In a laser welding gun, a tube must hold the nozzle out in front of the lens housing and lead beam and shielding gas to it.

- Datum: the front face of the housing's cap. The cap has a bore of Ø18, 11 mm deep, and an M4 set screw that presses on the tube 6 mm inside the mouth.
- The nozzle's shoulder, Ø18, must sit 74 mm ahead of the datum. Its male thread is M14 × 1, 9 mm long.
- The beam is about 8 mm wide where it enters and narrows forward. Argon flows at 1 bar.
- Weld heat, spatter and smoke from the front; the optics behind should stay cool.
- 300 a year.

Heat decides the material. The nozzle gets hot and the lens sits behind, so I want a tube that conducts badly and doesn't rust or scale. Stainless 303 does both and cuts freely on the lathe.

The length follows from the interfaces: 11 mm in the cap and 74 mm outside make 85 mm. The outside is Ø17.96, a sliding fit in the Ø18 bore that lines the nozzle up with the beam.

The bore is Ø13 right through. It clears the 8 mm beam with room for the gas, and it is also the core size for the M14 × 1 thread, so one drill serves both. The thread is 11 mm deep, 2 mm more than the nozzle's, so the nozzle stops on its shoulder. Under the thread the wall is still 2 mm.

CAD program (build123d, mm):

```python
"""Nozzle tube. Z points forward along the beam; the datum, the front face of the cap, lies at z = 24."""

import math
from build123d import *

EDGE = 0.3
SLIP = 0.04  # off the diameter of a spigot
TUBE = 18
TUBE_BORE = 13
TUBE_ENDS = (13, 98)
NOZZLE_THREAD = (14, 1, 9)
UNIT = {"x": Vector(1, 0, 0), "y": Vector(0, 1, 0), "z": Vector(0, 0, 1)}
ACROSS = {"x": Plane.YZ, "y": Plane.XZ, "z": Plane.XY}
CENTRE = [(0, 0)]


def point(axis, at, t):
    """The point at t on the line along axis; at gives the two other coordinates in order."""
    return Vector({"x": (t, *at), "y": (at[0], t, at[1]), "z": (*at, t)}[axis])


def spot(axis, at, t, way=1):
    """A place on that line whose z points along it, or against it."""
    return Plane(point(axis, at, t), ACROSS[axis].x_dir, UNIT[axis] * way).location


def spots(axis, places, t, way=1):
    return [spot(axis, at, t, way) for at in places]


def outline(corners):
    """A face from corners (x, y) or (x, y, radius)."""
    points, runs = [Vector(c[0], c[1]) for c in corners], []
    for k, corner in enumerate(corners):
        here, radius = points[k], corner[2] if len(corner) > 2 else 0
        back, on = (points[k - 1] - here).normalized(), (points[(k + 1) % len(points)] - here).normalized()
        half = math.radians(back.get_angle(on)) / 2
        if radius:
            leg = radius / math.tan(half)
            runs.append((here + back * leg, here + (back + on).normalized() * radius * (1 / math.sin(half) - 1), here + on * leg))
        else:
            runs.append((here,))
    edges = []
    for run, after in zip(runs, runs[1:] + runs[:1]):
        if len(run) == 3:
            edges.append(Edge.make_three_point_arc(*run))
        if (after[0] - run[-1]).length > 1e-6:
            edges.append(Edge.make_line(run[-1], after[0]))
    return Face(Wire(edges))


def turned(profile, axis="z", places=CENTRE, edge=0, mode=Mode.ADD):
    """Revolves a profile of (diameter, along) or (diameter, along, radius); edge breaks its square outside corners."""
    profile = [p for p, before in zip(profile, profile[-1:] + profile) if p[:2] != before[:2]]
    points = [Vector(p[0] / 2, p[1]) for p in profile]
    turn = sum(a.cross(b).Z for a, b in zip(points, points[1:] + points[:1]))
    corners = []
    for k, here in enumerate(points):
        a, b = (here - points[k - 1]).normalized(), (points[(k + 1) % len(points)] - here).normalized()
        if edge and here.X and abs(a.dot(b)) < 1e-6 and a.cross(b).Z * turn > 0:
            corners += [tuple(here - a * edge)[:2], tuple(here + b * edge)[:2]]
        else:
            corners.append((here.X, here.Y, *profile[k][2:]))
    solid = revolve(Plane.XZ * outline(corners), Axis.Z, mode=Mode.PRIVATE).solid()
    add([solid.moved(place) for place in spots(axis, places, 0)], mode=mode)


def steps(outside, inside=()):
    """A turned profile from runs of (diameter, from, to), both listed the same way."""
    rim = [(d, t) for d, *ends in outside for t in ends]
    bore = [(d, t) for d, *ends in inside for t in ends] or [(0, rim[0][1]), (0, rim[-1][1])]
    return rim + bore[::-1]


def rod(d, start, end, axis="z", places=CENTRE, bore=0, edge=0, mode=Mode.ADD):
    turned(steps([(d, start, end)], [(bore, start, end)]), axis, places, edge, mode)


def drill(d, start, end, axis="z", places=CENTRE):
    rod(d, start, end, axis, places, mode=Mode.SUBTRACT)


(start, end), (thread, _, length) = TUBE_ENDS, NOZZLE_THREAD
with BuildPart() as part:
    rod(TUBE - SLIP, start, end, bore=TUBE_BORE, edge=EDGE)
    drill(thread, end - length - 2, end)

result = part.part
```
